Hang a 0.4 kg worm gearmotor under a lift column so that its shaft lines up with the lead screw above. Datum is the shaft's axis at the gearbox's top face. The gearbox is 38 mm wide front to back, runs from x = -20 to 38, and takes M4 screws from below at x = -14 and 28, 12 in front of and behind the axis. An 8 mm shaft rises from it into a 19 mm coupling that begins 2.5 above the face. The column is a sheet channel, 105 wide inside, that begins 3.5 up; its sides are flat from 17 in front of the axis to 2 behind it, and have M4 clearance holes 8.5 in front of the axis, at heights 11.5 and 21.5. A bearing block closes it at 31.5. Torque is 0.85 N m, 1.2 when stalled. We make 500 a year.

Stalled, the motor twists with 1.2 N m; across a bracket 104.5 mm wide that is 11 N on each side. Folded stainless sheet of 1.5 mm takes it easily, and it also fits the 2.5 mm between gearbox and coupling, with 1 mm left over.

The shape is a shallow U. Its floor lies on the gearbox, with a 14 mm hole for the shaft and four pressed-in M4 nuts, so the motor's screws go in from below with nothing to hold above. The two sides rise inside the column to 28.5 mm, 3 short of the bearing block, and carry two M4 nuts each. The upper nuts set that height: a pressed-in M4 nut needs about 7 mm from its centre to the edge, and has 7 here. Sides 1 mm lower would leave it only 6; the edge would bulge and the nut hold less well.

A folded channel varies in width, so I leave 0.25 mm on each side, and the screws draw the column's walls in. The sides are only 14.5 mm deep, which keeps them on the flat part of those walls.

CAD program (CadQuery, mm):

```python
"""Motor bracket."""

import math
import cadquery as cq

SHEET = 1.5
CLINCH_HOLE = {3: 4.2, 4: 5.4, 6: 8.7}  # self-clinching nuts and standoffs
SIDES = (-1, 1)
COLUMN_X = 54
AXIS_Y = 218
INSIDE_X, END_PLAY = COLUMN_X - SHEET, 0.25  # on each side of what goes into the column: the scatter of one bend; the screws draw its flanges in
END_X = INSIDE_X - END_PLAY
END_FRONT = -14
END_EAR = -3
END_WAIST = 40
END_SCREW_Y = -8.5
MOTOR_Z = 48.5
GEARBOX = (-20, 38, 38, 30)
MOTOR_SCREWS = [(x, s * 12) for x in (-14, 28) for s in SIDES]
MOTOR_BRACKET_SCREWS, MOTOR_BRACKET_TOP = (60, 70), 77  # the upper nuts need 7 to the edge


def mirrored(half):
    """The corners of a right half, followed by those of the left."""
    return half + [(-x, y) for x, y in reversed(half)]


BRACKET_SIDE_SCREWS = [(AXIS_Y + END_SCREW_Y, z) for z in MOTOR_BRACKET_SCREWS]
MOTOR = cq.Vector(0, AXIS_Y, MOTOR_Z)

t = SHEET
y0, y1, half = AXIS_Y + END_FRONT - 1.5, AXIS_Y + END_EAR + 2, GEARBOX[2] / 2
bend_x, bend_z = END_X - 2 * t, MOTOR_Z + 2 * t
k = math.sqrt(0.5)

# side flange with its bend
flange = (
    cq.Workplane("XZ", origin=(0, y1, 0))
    .moveTo(bend_x, MOTOR_Z)
    .threePointArc((bend_x + 2 * t * k, bend_z - 2 * t * k), (END_X, bend_z))
    .lineTo(END_X, MOTOR_BRACKET_TOP)
    .lineTo(END_X - t, MOTOR_BRACKET_TOP)
    .lineTo(END_X - t, bend_z)
    .threePointArc((bend_x + t * k, bend_z - t * k), (bend_x, MOTOR_Z + t))
    .close()
    .extrude(y1 - y0)
    .faces(">Z").edges("|X").fillet(2)
)
side_holes = (
    cq.Workplane("YZ")
    .pushPoints(BRACKET_SIDE_SCREWS)
    .circle(CLINCH_HOLE[4] / 2)
    .extrude(COLUMN_X, both=True)
)

# motor plate
plate = (
    cq.Workplane("XY", origin=(0, 0, MOTOR_Z))
    .polyline(mirrored([(bend_x, AXIS_Y - half), (bend_x, y1), (END_WAIST, y1), (END_WAIST, AXIS_Y + half)]))
    .close()
    .extrude(t)
    .edges("|Z").filter(lambda e: abs(e.Center().x) < END_WAIST + 1).fillet(3)
    .faces(">Z").workplane(origin=(0, AXIS_Y, 0))
    .hole(14)
    .faces(">Z").workplane(origin=(0, AXIS_Y, 0))
    .pushPoints(MOTOR_SCREWS)
    .hole(CLINCH_HOLE[4])
)

bracket = plate.union(flange).union(flange.mirror("YZ")).cut(side_holes)

result = bracket.translate(-MOTOR)
```
